The upper end of a drone's carbon leg is squeezed in a split metal clamp. The thin tube needs backing from inside so that it is not crushed.

Take the tube's upper end as zero. The tube is 20 mm outside and 17 mm inside. The clamp's bore is 20.05 mm and holds the top 31.5 mm of the tube, with 1.5 mm of room left above its end. The clamp screw, an M4 tightened by hand, acts 22.5 mm down. An M4 cross screw passes through tube and backing 7.5 mm down, 3 mm off the axis, in a 4.2 mm hole.

A hard landing bends the leg with 29 N m at the clamp's mouth. Keep it light. The place gets salt water. 200 a year are needed.

I make this a bonded sleeve, turned from 6061-T6. It is 16.8 mm outside, which leaves 0.1 mm all round for adhesive in the 17 mm tube. It is 32 mm long, so it backs the whole clamped length and ends 0.5 mm past the clamp's mouth.

A lip, 19.8 mm across and 1.5 mm thick, rests on the tube's end. It sets the depth during bonding, covers the cut carbon edge and fills the room above the tube, while staying under the clamp's bore size.

The 11 mm bore saves weight and leaves a 2.9 mm wall. The 4.2 mm cross hole is drilled 7.5 mm below the lip and 3 mm off the axis, in line with the tube's. A 0.5 mm chamfer at the lower end leads it in. The part is anodised, which also helps to keep the aluminium from corroding against carbon in salt water.

CAD program (FreeCAD, mm):

```python
"""Leg insert."""

import FreeCAD as App
import Part
from FreeCAD import Vector

LEG_D = 20
LEG_BORE = 17
BOND_GAP = 0.1
CROSS_HOLE = 4.2
CROSS_BELOW = 7.5
CROSS_OFF = -3  # it lies off the middle, so that the leg goes in one way only
INSERT_L, INSERT_LIP, INSERT_LIP_D = 32, 1.5, 19.8  # it keeps the clamp from crushing the tube
TEE_BORE = 11
TEE_SPIGOT_D = LEG_BORE - 2 * BOND_GAP
LEAD_IN = 0.5  # chamfer of bores and plugs


def cross_hole():
    """Through a leg's tube and insert; z = 0 is the tube's upper end."""
    return Part.makeCylinder(CROSS_HOLE / 2, 2 * LEG_D, Vector(CROSS_OFF, -LEG_D, -CROSS_BELOW), Vector(0, 1, 0))


lip = Part.makeCylinder(INSERT_LIP_D / 2, INSERT_LIP)
spigot = Part.makeCylinder(TEE_SPIGOT_D / 2, INSERT_L, Vector(0, 0, -INSERT_L))
spigot = spigot.makeChamfer(LEAD_IN, [e for e in spigot.Edges if e.CenterOfMass.z < -INSERT_L + 0.01])
bore = Part.makeCylinder(TEE_BORE / 2, 3 * INSERT_L, Vector(0, 0, -1.5 * INSERT_L))

result = lip.fuse(spigot).removeSplitter().cut(bore).cut(cross_hole())
Part.show(result)
```
